This rod carries the force of a small air cylinder from its piston to a tool. Measure everything from the tool end.

- **Tool:** M5 stud with 6 mm of thread, tightened against an 8 mm spanner. With the rod retracted, 4.5 mm stands out of the housing.
- **Gland:** guide bore 10.03 mm, starting at 5.1 mm when retracted, and a U-cup for a 10 f8 rod between 8.8 and 12 mm. The rod moves out by up to 20.5 mm.
- **Piston pack:** starts at 36.3 mm. First comes a 6.4 mm long spacer with a 6.1 mm hole, chamfered 0.4 mm at its near end, then an 8.8 mm long piston with a 6 H7 hole, countersunk to 9 mm at 90° on its far side. Nothing may project beyond 51.5 mm. The joint must not leak or come loose.

At proof pressure the pack pushes with 471 N and pulls with 354 N. End blows from the tool reach about 2.5 kN outward and 3.9 kN inward. The outer end is wiped with water-based cleaner. Yearly need: 50,000.

Water-based cleaner rules out plain steel, so the rod is stainless steel 304, turned and then ground to 9.98 h7 for the seal.

The tool end has 7 mm of full M5 thread, with room below for the tap. Two flats, 8 mm apart, stop at 4.5 mm, so in use they never reach the U-cup. A 2 mm long taper leads the end into the seal. At assembly a cap must fill the flats flush with the rod's round, as their edges would cut the seal's lips. It must not stand out beyond 9.98 mm, as the guide bore is only 0.05 mm wider.

At 36.3 mm the rod steps down to a 5.98 mm spigot. The shoulder takes the push and the inward blow: 3.9 kN on about 35 mm² is 111 MPa.

For the pull, the spigot's end is drilled 3.5 mm and rolled out into the piston's countersink, to 8 mm across. A hollow end needs little force to roll. Its section of 18.5 mm² carries 354 N at 19 MPa and the outward blow at 135 MPa. The head ends at 51.0 mm, 0.5 mm inside the limit. Retaining compound fills the 0.02 mm of play and seals the joint.

The part in OpenSCAD (millimetres):

```openscad
// Rod. The rod with its hollow end flared; before riveting, that end is straight and longer by tail.

$fn = 96;
eps = 0.01;

STROKE = 20;
TRAVEL = STROKE + 0.3;  // between the stops, inside the stroke's band of +1/0
LENGTH = 51.5;
ROD_SIZE = 10;
ROD_D = ROD_SIZE - 0.02;  // with its band, inside the f8 that the rod seal is made for
LEAD = tan(30);  // slope of the lead-ins for seals
BREAK = 0.2;  // broken edges
ROOT_R = 0.4;  // the roots of turned shoulders
THREAD_D = 5;
THREAD_PITCH = 0.8;
TAP_DRILL = 4.2;
CSINK_D = 5.3;
CHIP_ROOM = 1.5 * THREAD_PITCH;  // drilled below each tap
DRILL_ANGLE = 140;
GROOVE_W = 1.3;
GROOVE_Z = 1.7;
SEAT_Z = GROOVE_Z + GROOVE_W;
FLOOR_Z = LENGTH - 4.5;
COLLAR_PLAY = 0.1;  // the gland's end play, behind the groove of the ring that retains it in the housing
COLLAR_Z = SEAT_Z + COLLAR_PLAY;
COLLAR_L = 8.4;
HOLDER_Z = COLLAR_Z + COLLAR_L + TRAVEL;
PISTON_HOLE = 6;
STOP_CSINK = 9;
ROD_OUT = 4.5;
ROD_FLATS = 8;  // flats for an 8 mm spanner
ROD_LEAD = 2;
ROD_THREAD = 7;  // full thread
ROD_TAP = ROD_THREAD + 2.5 * THREAD_PITCH;  // to the tip of the tap
SPIGOT_D = PISTON_HOLE - 0.02;  // a slip fit that retaining compound fills
HEAD_D = 8;
HOLLOW_D = 3.5;  // the hollow end is rolled over with little force
HOLLOW_DEPTH = 2;
SHOULDER_Z = ROD_OUT + HOLDER_Z;
ROD_L = ROD_OUT + FLOOR_Z - (STOP_CSINK - HEAD_D) / 2;

tail = 0;

flare = (HEAD_D - PISTON_HOLE) / 2;

// Length of a drill's point.
function point(d, angle = DRILL_ANGLE) = d / 2 / tan(angle / 2);

// Half section of a countersunk blind M5 hole that runs along +y; its floor is flat, or has the drill's tip.
function tapped_hole(tap, tip = 0) = [
    [0, -eps], [CSINK_D / 2, -eps], [CSINK_D / 2, 0],
    [THREAD_D / 2, (CSINK_D - THREAD_D) / 2], [THREAD_D / 2, tap],
    [TAP_DRILL / 2, tap], [TAP_DRILL / 2, tap + CHIP_ROOM], [0, tap + CHIP_ROOM + tip]
];

// Half section of the rod's outside.
module outline() {
    end = tail > 0
        ? [[SPIGOT_D / 2, ROD_L + tail - ROOT_R], [SPIGOT_D / 2 - ROOT_R, ROD_L + tail]]
        : [[SPIGOT_D / 2, ROD_L - flare], [PISTON_HOLE / 2, ROD_L - flare], [HEAD_D / 2, ROD_L]];
    polygon([
        [0, 0],
        [ROD_D / 2 - ROD_LEAD * LEAD, 0],
        [ROD_D / 2, ROD_LEAD],
        [ROD_D / 2, SHOULDER_Z - BREAK],
        [ROD_D / 2 - BREAK, SHOULDER_Z],
        for (i = [0 : 12])
            [SPIGOT_D / 2 + ROOT_R * (1 - sin(i * 7.5)), SHOULDER_Z + ROOT_R * (1 - cos(i * 7.5))],
        each end,
        [0, ROD_L + tail]
    ]);
}

// Half section of the hollow end, from the full depth of its bore.
module hollow() {
    end = tail > 0
        ? [[HOLLOW_D / 2, HOLLOW_DEPTH + tail + eps]]
        : [[HOLLOW_D / 2, HOLLOW_DEPTH - flare],
           [HOLLOW_D / 2 + flare, HOLLOW_DEPTH],
           [HOLLOW_D / 2 + flare, HOLLOW_DEPTH + eps]];
    polygon([
        [0, -point(HOLLOW_D)],
        [HOLLOW_D / 2, 0],
        each end,
        [0, HOLLOW_DEPTH + tail + eps]
    ]);
}

module rod() {
    difference() {
        rotate_extrude()
            difference() {
                outline();
                polygon(tapped_hole(ROD_TAP, point(TAP_DRILL)));
                translate([0, ROD_L - HOLLOW_DEPTH]) hollow();
            }
        for (a = [0, 180])
            rotate(a)
                translate([ROD_FLATS / 2, -ROD_D / 2, -eps])
                    cube([ROD_D, ROD_D, ROD_OUT + eps]);
    }
}

rod();
```
